Design the upper plate of a robot arm's wrist. Datum: the wrist's pivot line and its middle plane, x ahead, y sideways.

The wrist hangs between two forearm plates whose inner faces are 24.6 mm apart. Two upright cheeks, 12 mm long in x and 3 mm thick, carry the pivot screws; they stand at x 0, y ±7.6, pass through your plate and must not rock in it. Below your plate lie a spacer, with an M3 screw at x -5, and the gripper's flat tongue, 12 mm wide, held by an M3 screw from above at x 12.5. The gripper's body starts at x 19, at the same height as your plate. A sensor bracket needs a cross slot, 10.5 mm long, at the front screw.

Gripper and load turn the wrist nose-down with 0.025 N m. The gripper is taken off often. Dry classrooms; 200 a year.

Cheeks that rock would tip the gripper, so their slots decide the plate. I cut them 11.95 mm long for the 12 mm cheeks, a light push fit. Across, the slots are 3.2 mm wide and leave 0.2 mm for the board's thickness.

3 mm MDF can be cut by laser to such a fit after a trial cut, and 0.025 N m needs nothing stronger.

The plate is 24.2 mm wide, 0.2 mm clear of each forearm, and runs from x -11.5 to 17. This leaves 2 mm to the gripper's body and 5.5 mm of board behind the cheeks' slots.

Both screws pass through 3.2 mm holes and bite in the pieces below, so the gripper comes off with one screw from above. A cross slot, 2.6 x 10.5 mm, runs through the front hole. It is narrower than the screw, which therefore stays centred in its round seat.

The part in FreeCAD (millimetres):

```python
"""Wrist top. Its underside is z 0, 1.5 above the pivot line."""

import FreeCAD as App
import Part
from FreeCAD import Vector

T = 3  # each batch is gauged, 3 to 3.2; slots and lanes follow it
TAB_PLAY = 0.2
SLOT = T + TAB_PLAY  # takes a tab of the board
PLAY = 0.2  # on each side of a link, set by easing its pivot screw
LANE = T + PLAY
WIDE_LANE = T + 2 * PLAY  # where one frame straddles another, so that a board 0.2 thicker still runs free
CLEAR = 3.2  # M3 clearance
SERVO_EAR_T = 2.5
SERVO_UP = 7.2
SERVO_TOP = SERVO_UP + 4.3
HORN_SEAT = SERVO_TOP + 3.4  # underside of the horn's arm
WALL_IN = 23.2
WALL_OUT = WALL_IN + T
SERVO_OUT = WALL_OUT + SERVO_EAR_T
CRANK_LANE = SERVO_OUT - HORN_SEAT
RIGHT_UPPER_LANE = -CRANK_LANE - T
PUSH_ROD_LANE = CRANK_LANE - LANE
LEFT_FORE_LANE = PUSH_ROD_LANE - LANE
LEFT_UPPER_LANE = LEFT_FORE_LANE - WIDE_LANE
RIGHT_FORE_LANE = RIGHT_UPPER_LANE - WIDE_LANE
ARM_MID = (RIGHT_UPPER_LANE + LEFT_UPPER_LANE + T) / 2
FORE_WEB_W = LEFT_FORE_LANE - RIGHT_FORE_LANE - T
LUG_LANE = RIGHT_FORE_LANE + LANE + T
CHEEK_Y = ARM_MID - LUG_LANE - T / 2
WRIST_FRONT, WRIST_L, WRIST_W = 17, 28.5, FORE_WEB_W - 2 * PLAY
WRIST_R = 3
CHEEK_L, CHEEK_GRIP = 12, 0.05  # the cheeks are a push fit along their slots, so they can't rock
KEY_X = -5
TOOL_SCREW_X = 12.5
SENSOR_SLOT = 10.5
TOOL_SLOT = 2.6  # narrower than the tool screw, which has a round seat in its middle


def slot(length, width, x, y):
    return Part.makeBox(length, width, T, Vector(x - length / 2, y - width / 2, 0))


def hole(diameter, x):
    cylinder = Part.makeCylinder(diameter / 2, T, Vector(x, 0, 0))
    # the seam faces along y, so that it falls within the tool slot
    cylinder.rotate(Vector(x, 0, 0), Vector(0, 0, 1), 90)
    return cylinder


plate = Part.makeBox(WRIST_L, WRIST_W, T, Vector(WRIST_FRONT - WRIST_L, -WRIST_W / 2, 0))
plate = plate.makeFillet(WRIST_R, [e for e in plate.Edges if e.BoundBox.ZLength > T / 2])

for y in (-CHEEK_Y, CHEEK_Y):
    plate = plate.cut(slot(CHEEK_L - CHEEK_GRIP, SLOT, 0, y))
plate = plate.cut(slot(TOOL_SLOT, SENSOR_SLOT, TOOL_SCREW_X, 0))  # for a sensor bracket

for x in (KEY_X, TOOL_SCREW_X):
    plate = plate.cut(hole(CLEAR, x))

result = plate
Part.show(result)
```
